This is the right front corner post of a floor-standing switchgear cabinet, 1,608 high; 50 x 50 frame members butt against it at top and bottom. A 4 mm plate is seal welded into each end, with an M12 nut for the lifting eye above and the foot below. Datum: its outer front corner at the lower end.

- Three hinges for a 35 kg door, 1,024 wide, lie on the front face. Each has two tapped M5 holes, 28 from the side, 8 above and below heights 154, 804 and 1,454. A 4 mm plate backs each.
- The side wall has 6 mm holes 20 behind the front, at 112, 448, 1,160 and 1,496.
- Foam seals press on both outer faces, 36 to 46 from the corner.
- Rails and plates inside have 6 mm holes 12.5 behind the front, in 25 mm steps from mid-height.
- The door stay's rail meets the inner face at height 50.

Craning puts up to 2 kN into the post. Indoors, 40 °C, IP54. 100 a year.

The hinge screws have to be turned from inside, so the post is an open section: 50 x 50 with 20 mm returns, laser cut from 1.5 mm DC01 and folded. It is welded into the frame and powder coated with it.

The hinge holes are 5.5 mm. At 28 from the side, an M5 cap head 8.5 wide clears the return's edge by 28 - 4.25 - 20 = 3.75 mm, so a key goes in straight. The holes end at 30.75, short of the seal at 36. The skins stay flat to 47, which gives the seals their full width.

Wall and rails take 5.5 tapping screws in 4.4 mm pilots. The grid of pilots is in the returns, where unused holes face the sealed inside.

With the door open, the top hinge pulls with 350 N x 0.5 m / 1.3 m = 135 N, which the backing plate spreads. Lifting gives 2,000 N / 186 mm² = 11 MPa. Cut edges are broken by 0.3 mm for the hands that reach past them.

CAD program (CadQuery, mm):

```python
"""Hinge upright; z = 0 is its mid-height, 804 above the lower end. x runs to the back, y inward from the side."""

import cadquery as cq

EDGE_BREAK = 0.3  # brushed onto the cut edges that a hand meets, where the sheet is too large to tumble
BOLT_HOLE = {3: 3.4, 3.5: 4, 4.2: 4.8, 5: 5.5, 6: 6.6, 8: 9, 10: 11, 12: 13}
WIDTH = 1016
HEIGHT = 1608
HALF = WIDTH / 2
SHEET = 1.5
PROFILE, RETURN = 50, 20  # folded section
GRID, GRID_IN = 25, 12.5  # cabinet frame holes at 25
PILOT = 4.4
WALL_SCREW_IN, WALL_SCREW_Z = 20, (-692, -356, 356, 692)  # the lowest row mirrors the highest
DOOR_W = 1024
HINGE_IN = 8
HINGE_Z = (-650, 0, 650)
HINGE_X = DOOR_W / 2 - HINGE_IN
LEAF_SCREW_X = -24
LEAF_SCREW_Z = (-8, 8)


def frame_profile(length):
    """The frame's section, its outer corner on z, with a row of holes in each return."""
    bore = PROFILE - 2 * SHEET
    inside = (
        cq.Workplane("XY", origin=(SHEET, SHEET, 0))
        .box(bore, bore, length + 2, centered=(False, False, True))
        .edges("|Z")
        .fillet(SHEET)
    )
    opening = cq.Workplane("XY", origin=(RETURN, RETURN, 0)).box(
        PROFILE, PROFILE, length + 2, centered=(False, False, True)
    )
    body = (
        cq.Workplane("XY")
        .box(PROFILE, PROFILE, length, centered=(False, False, True))
        .edges("|Z")
        .fillet(2 * SHEET)
        .cut(inside)
        .cut(opening)
    )

    # the cut faces are those with an edge as long as the sheet is thick
    body = (
        body.faces()
        .filter(lambda f: any(abs(e.Length() - SHEET) < 0.01 for e in f.Edges()))
        .edges()
        .filter(lambda e: abs(e.Length() - SHEET) > 0.01)
        .chamfer(EDGE_BREAK)
    )

    count = int(length / 2 / GRID) - 1
    row = [(GRID_IN, k * GRID) for k in range(-count, count + 1)]
    for plane, offset in (("YZ", PROFILE - 1), ("XZ", 1 - PROFILE)):
        body = body.cut(
            cq.Workplane(plane)
            .workplane(offset=offset)
            .pushPoints(row)
            .circle(PILOT / 2)
            .extrude(SHEET, both=True)
        )
    return body


WALL_PILOTS = [(WALL_SCREW_IN, z) for z in WALL_SCREW_Z]
LEAF_SCREWS = [(HALF - HINGE_X - LEAF_SCREW_X, z + dz) for z in HINGE_Z for dz in LEAF_SCREW_Z]
SKIN = SHEET + 0.5

wall_holes = cq.Workplane("XZ").pushPoints(WALL_PILOTS).circle(PILOT / 2).extrude(SKIN, both=True)
hinge_holes = cq.Workplane("YZ").pushPoints(LEAF_SCREWS).circle(BOLT_HOLE[5] / 2).extrude(SKIN, both=True)

result = frame_profile(HEIGHT).cut(wall_holes).cut(hinge_holes)
```
